Swivelling carrier for the two front wheels of a toy robot. Heights are from the floor, distances from its upright axis.

- Turns endlessly in a chassis bore of 5.2 to 5.3 mm, from 22 to 26.4 mm high, and above in a 4.15 mm hole from 29.8 to 32.5 mm.
- Carries up to 5.4 N on a nylon washer, 10 × 5.3 × 1 mm, under the chassis bore.
- Takes a pressed-on cam: 2.8 mm thick, underside at 26.7 mm, bore 4.84 mm with a flat 1.97 mm off the axis, torque 8 N mm.
- A 2 mm spindle comes down the axis; its 7.6 mm pinion lies 14.1 to 18.6 mm high.
- A 2 mm axle crosses at 11 mm, with a 13.6 mm crown wheel already on it. Wheel hubs start at 11.8 mm.
- A removable cap lies below 4.8 mm, but for two pillars that meet this piece at 7.2 mm, each with a 2.6 × 8 mm tapping screw, and two tongues that reach up to 9.9 mm, just under the axle.
- Well radius: 21.4 mm at 15 mm high, 18.2 mm at 21 mm.
- 100,000 a year.

Three things turn in or on this piece: itself, the spindle and the axle. Moulded in acetal, it is its own bearing for all of them.

The pivot is 5 mm across in the chassis and steps down to 4 mm for the upper hole. Above 26.7 mm it has a flat, 2.05 mm off the axis. This keys the cam, and the shoulder where the flat begins stops it at the right height. A hole through the pivot passes the spindle; it is 2.15 mm in the roof, where the spindle runs, and widens upward so that the core pin draws.

The body is an open box, 23.6 by 18.6 mm, with walls of about 2 mm. Its 14.6 mm inside clears the crown wheel. The axle's bearings are slots open below, so the axle drops in with its gear and wheels on, and the cap closes them.

Two screw bosses for the cap stand 13.6 mm ahead of and behind the axis, clear of the wheels. Their lugs end at 17.3 mm, inside the well.

The part in build123d (millimetres):

```python
"""Turret."""

import math
from build123d import *

WALL = 2.0
RIB_DRAFT = 0.6
CORNER_R = 1.0
SCREW_D = 2.6
PILOT_D = 2.05
BOSS_D = 5.4
RUN_D = 2.15
CHASSIS_T = 1.8
TURRET_LOW = 3
TURRET_TOP = 21
TURRET_BOX = (23.6, 18.6)
TURRET_SCREW_Y = 13.6
PIVOT_D = 5
PIVOT_FLAT = 2.05
PIVOT_TIP_D = 4
PIVOT_TOP = 32.2
TYRE_D = 22
CAM_Z = 26.7
CAM_T = 2.8
X = Vector(1, 0, 0)
Z = Vector(0, 0, 1)


def slope(degrees):
    return math.tan(math.radians(degrees))


def peg(at, way, d, length, draft=0.0):
    """A round peg or hole, d across at its start, that widens by the draft."""
    plane = Plane(at, z_dir=way)
    return Solid.make_cone(d / 2, d / 2 + length * slope(draft), length, plane) if draft else Solid.make_cylinder(d / 2, length, plane)


def shape(points, radius=0.0, inset=0.0):
    """A polygon on the XY plane, moved in by inset, with its corners rounded."""
    corners = [Vector(*p) for p in points]
    if sum(a.cross(b).Z for a, b in zip(corners, corners[1:] + corners[:1])) < 0:
        corners.reverse()
    normals = [Z.cross(b - a).normalized() for a, b in zip(corners, corners[1:] + corners[:1])]
    face = Face(Wire.make_polygon([p + (a + b) * inset / (1 + a.dot(b)) for p, a, b in zip(corners, normals[-1:] + normals, normals)]))
    return face.fillet_2d(radius, face.vertices()) if radius else face


def oblong(x0, x1, y0, y1, radius=0.0):
    return shape([(x0, y0), (x1, y0), (x1, y1), (x0, y1)], radius)


def both_sides(points):
    return [*points, *((-x, y) for x, y in reversed(points))]


def prism(face, plane, start, end, draft=0.0):
    """An outline drawn along the plane's normal from start to end, narrowing on its way by the draft."""
    way = face.normal_at() * abs(end - start)
    solid = Solid.extrude_taper(face, way, draft) if draft else Solid.extrude(face, way)
    return plane.offset(start) * (solid if solid.center().Z * (end - start) > 0 else solid.mirror(Plane.XY))


def tub(face, plane, start, end, draft, radius):
    """Such an outline, rounded where its walls meet its far end."""
    solid = prism(face, plane, start, end, draft)
    return solid.fillet(radius, edges_on(solid, plane.offset(end)))


def edges_on(solid, plane):
    return [edge for edge in solid.edges() if lies_on(edge, plane)]


def lies_on(edge, plane):
    return all(abs((edge @ t - plane.origin).dot(plane.z_dir)) < 1e-3 for t in (0, 0.5, 1))


def turned(points, arc=360, axis=Axis.Z, plane=Plane.XZ):
    """A polygon of radii and heights, revolved."""
    return Solid.revolve(plane * shape(points), arc, axis)


def pilot_hole(depth):
    """The hole for a tapping screw, with its lead-in."""
    mouth = PILOT_D / 2 + 0.05
    return turned([(0, -0.1), (SCREW_D / 2 + 0.1, -0.1), (mouth, 0.5), (mouth - depth * slope(RIB_DRAFT), depth), (0, depth)])


WHEEL_Z = TYRE_D / 2
TURRET_FLOOR, TURRET_SEAT = TURRET_LOW + CHASSIS_T, TURRET_LOW + 4.2
TURRET_SCREWS = [(0, -TURRET_SCREW_Y), (0, TURRET_SCREW_Y)]


def pivot_flat(grow=0.0):
    """What is cut from the pivot to key the centring cam; the cam stops on its shoulder."""
    return prism(oblong(-PIVOT_D, PIVOT_D, PIVOT_FLAT + grow, PIVOT_D), Plane.XY, CAM_Z, PIVOT_TOP)


(w, d), roof = TURRET_BOX, TURRET_TOP - WALL
with BuildPart() as turret:
    with BuildSketch(Plane.XY.offset(TURRET_TOP)):
        RectangleRounded(w, d, 2)
    extrude(amount=TURRET_FLOOR - TURRET_TOP, taper=RIB_DRAFT)
    with BuildSketch(Plane.XY.offset(TURRET_TOP)):
        SlotCenterToCenter(2 * TURRET_SCREW_Y, BOSS_D + 2, rotation=90)
    extrude(amount=-WALL)
    add([peg((x, y, TURRET_SEAT), Z, BOSS_D, roof - TURRET_SEAT, RIB_DRAFT) for x, y in TURRET_SCREWS])
    add(tub(oblong(-w / 2 + WALL, w / 2 - WALL, -d / 2 + WALL, d / 2 - WALL, CORNER_R + 0.2), Plane.XY, TURRET_FLOOR, roof, RIB_DRAFT, CORNER_R), mode=Mode.SUBTRACT)
    r, tip, step = PIVOT_D / 2, PIVOT_TIP_D / 2, CAM_Z + CAM_T + 0.1
    add(turned([(0, TURRET_TOP), (r + 0.06, TURRET_TOP), (r, CAM_Z), (r, step - 0.3), (r - 0.3, step), (tip, step), (tip, PIVOT_TOP - 0.3), (tip - 0.3, PIVOT_TOP), (0, PIVOT_TOP)]))
    add(pivot_flat(), mode=Mode.SUBTRACT)
    add([peg((0, 0, roof), Z, RUN_D, WALL), peg((0, 0, TURRET_TOP), Z, RUN_D, PIVOT_TOP, RIB_DRAFT)], mode=Mode.SUBTRACT)
    # the axle's bearings, open below for the cap's tongues
    add([peg((-w, 0, WHEEL_Z), X, RUN_D, 2 * w), prism(shape(both_sides([(RUN_D / 2, WHEEL_Z), (RUN_D / 2 + 0.15, TURRET_FLOOR)])), Plane.YZ, -w, w)], mode=Mode.SUBTRACT)
    add([pilot_hole(11).translate((x, y, TURRET_SEAT)) for x, y in TURRET_SCREWS], mode=Mode.SUBTRACT)

result = turret.part
```
